Inside the head of a kerosene lantern, fresh air comes from below and from above to two opposite tube mouths, and this part keeps the two streams apart up to the mouths while it steadies a sliding skirt. From the axis and the height of the mouths' centres, the head's wall has an inside radius of 36.2 mm from 2 to 8 mm up; the mouths are 16.4 mm wide and 19 mm high, and their collars, already in place when this part enters from below, end 38.2 mm from the axis. The skirt's band has a radius of 30.7 mm, leans up to 1° about a guide 23 mm above the datum, and widens through a 2.5 mm radius about 48 mm below it; a pull on the skirt must end there after 33 mm. Rain reaches it, it joins a tinned frame, and we need 100,000 a year.

The part is a sleeve, a flange and a short rim in one pressing: a flanged cup is drawn, its bottom pierced, and the edge wiped down into the sleeve. The sheet is 0.4 mm galvanised DX54D, since the tinned frame can go into no zinc bath afterwards.

The sleeve's bore has a radius of 31.4 mm, 0.7 mm more than the band. Its lower end is 37.7 mm below the skirt's guide, where a lean of 1° moves the band by 0.66 mm. That end, 14.7 mm below the datum, also meets the widening skirt after 33 mm and stops the pull.

The flange lies 1.4 mm above the mouths' centres, so each stream gets about half of a mouth.

The rim is spot-welded to the head's wall. At 36.2 mm it passes the collars with 2 mm to spare, and two notches 20 mm wide keep it out of the air's way.

CAD program (CadQuery, mm):

```python
"""Baffle, upright about Z. The mouths face along Y, and their centres, the brief's datum, lie at z = 244."""

import cadquery as cq

sheet = 0.4
head_r = 38
head_step_r = 36.6
band_r = 30.7
sleeve_play = 0.7  # room for the skirt's band to lean about its guide
baffle_r, baffle_bottom, baffle_top, baffle_notch = band_r + sleeve_play, 229.3, 245.4, 20
rim_r, rim_top = head_step_r - 2 * sheet, 251
sleeve_bend, rim_bend = 1.4, 0.8

# A round pressing
baffle = (
    cq.Workplane("XZ")
    .moveTo(baffle_r, baffle_bottom)
    .lineTo(baffle_r, baffle_top - sleeve_bend)
    .tangentArcPoint((sleeve_bend, sleeve_bend))
    .lineTo(rim_r - rim_bend, baffle_top)
    .tangentArcPoint((rim_bend, rim_bend))
    .lineTo(rim_r, rim_top)
    .lineTo(rim_r + sheet, rim_top)
    .lineTo(rim_r + sheet, baffle_top + rim_bend)
    .tangentArcPoint((-rim_bend - sheet, -rim_bend - sheet))
    .lineTo(baffle_r + sleeve_bend, baffle_top - sheet)
    .tangentArcPoint((sheet - sleeve_bend, sheet - sleeve_bend))
    .lineTo(baffle_r + sheet, baffle_bottom)
    .close()
    .revolve(360, (0, 0, 0), (0, 1, 0))
)

notch = (
    cq.Workplane("XY", origin=(0, 0, baffle_top + 0.8))
    .box(baffle_notch, 2 * head_r, 20, centered=(True, True, False))
    .edges("|Y")
    .fillet(2)
)

result = baffle.cut(notch)
```
